Join a robot arm's shoulder-sized gear drive to the link that it swings. Peak torque is 484 N m, with up to 100 N m of tilt, and we need two a year.

Distances run outward from the drive housing's face. The bearing's inner ring, with a 60 mm bore, ends at +2, where a picked shim behind it leaves it 0.03 mm proud, and must be clamped from your side. Inside it, a hub's face waits at −1. Eight M8 screws on a 40 mm circle go through you and that hub, with a 3 mm pin on a 46 mm circle, midway between two screws, that stands 3 mm out of the hub. A seal with a 68 mm lip sits from +2.4 to +4.9. Fixed metal around it ends at +5.

The link has a recess 114 mm across whose floor is at +14, with an 82 mm opening in its middle. Sixteen M5 screws on a 100 mm circle stand 8 mm out of that floor, with a 4 mm pin on the same circle, midway between two screws and, seen from the link, 67.5° counterclockwise from the 3 mm pin. Cables pass through the middle in a 13 mm tube.

Two bolt circles and a seal sit within 15 mm of length, so the plate is a stepped disc turned from 7075.

The outer flange is 113.96 mm in diameter and centres the link in its recess. It is 8 mm thick, from +6 to +14. That uses all the thread of the M5 screws and leaves 1 mm to the fixed metal. Sixteen M5 at about 10 kN, 0.15 friction and 50 mm radius hold 1,200 N m.

Inward, a 68 mm boss does two jobs: its rim is the seal's running surface, and its end clamps the bearing's inner ring. A 59.99 mm spigot goes 3 mm into the ring's bore and meets the hub once the ring's 0.03 mm is nipped.

The M8 heads sit in a well 55 mm across and 2 deep, with 13 mm of metal beneath them. They are 8 mm high, so 6 mm of each stands in the link's 82 mm opening. Both pin holes are 0.2 mm wider than their pins, since the pins only set the angle. The 14 mm bore clears the cable tube.

The part in OpenSCAD (millimetres):

```openscad
// Large output plate. Between a large drive and the large link housing that it turns.
//
// z = 0 is the drive housing's face and z runs into the drive, so the brief's +14 is z = -14.

$fn = 192;
eps = 0.01;

CLEAR = 9;      // M8, ISO 273, medium
CAP_HEAD = 13;  // M8, ISO 4762
FIT = 0.04;
PIN_PLAY = 0.2;
LEAD_IN = 0.5;

JOINT_GAP = 3;
RIM_SCREWS = 16;
BOSS_SCREWS = 8;

recess = 114;
seat = 11;
bearing = [60, 90, 13];
seal = 68;
bolt = 5;
pcd = 100;
boss = 52;
boss_pcd = 40;
hub_seat = -12;

CABLE_TUBE_BORE = 13;
DRIVEN_PIN = 4;
HUB_PIN = 3;
hub_pin_deep = 6;

bearing_z = seat - bearing[2];
hub_z = bearing_z + 3;
well = boss_pcd + CAP_HEAD + 2;

face = -JOINT_GAP - seat;
top = bearing_z - 4;
outside = recess - FIT;
boss_outside = bearing[0] - 0.01;
cable_hole = CABLE_TUBE_BORE + 1;

module bolt_circle(diameter, count, z = 0, start = 0) {
    for (k = [0 : count - 1])
        rotate([0, 0, start + 360 * k / count])
            translate([diameter / 2, 0, z])
                children();
}

function corner(p) = [p[0] / 2, p[1]];
function toward(a, b, distance) = a + distance * (b - a) / norm(b - a);

// A round piece, from the corners of its half section: [diameter, z] or [diameter, z, chamfer].
module turned(outline) {
    n = len(outline);
    rotate_extrude()
        polygon([
            for (k = [0 : n - 1])
                let (p = outline[k], c = corner(p))
                    each len(p) == 3
                        ? [for (j = [k + n - 1, k + 1]) toward(c, corner(outline[j % n]), p[2])]
                        : [c]
        ]);
}

// From the rim inward: the boss that clamps the bearing's inner ring, and the cables' hole.
module blank() {
    turned([
        [outside, face, LEAD_IN],
        [outside, top, LEAD_IN],
        [seal, top],
        [seal, bearing_z, 0.3],
        [boss_outside, bearing_z],
        [boss_outside, hub_z, LEAD_IN],
        [cable_hole, hub_z],
        [cable_hole, hub_seat, LEAD_IN],
        [well, hub_seat],
        [well, face]
    ]);
}

module hub_holes() {
    bolt_circle(boss_pcd, BOSS_SCREWS, hub_seat - eps)
        cylinder(d = CLEAR, h = hub_z - hub_seat + 2 * eps);

    // Clocks flexspline and output plate to the hub.
    bolt_circle(boss - 6, 1, hub_z - hub_pin_deep, 22.5)
        cylinder(d = HUB_PIN + PIN_PLAY, h = hub_pin_deep + eps);
}

module rim_holes() {
    bolt_circle(pcd, RIM_SCREWS, face - eps, 180 / RIM_SCREWS)
        cylinder(d = bolt, h = top - face + 2 * eps);

    // Clocks all that the rim's screws pass through.
    bolt_circle(pcd, 1, face - eps, -45)
        cylinder(d = DRIVEN_PIN + PIN_PLAY, h = top - face + 2 * eps);
}

difference() {
    blank();
    hub_holes();
    rim_holes();
}
```
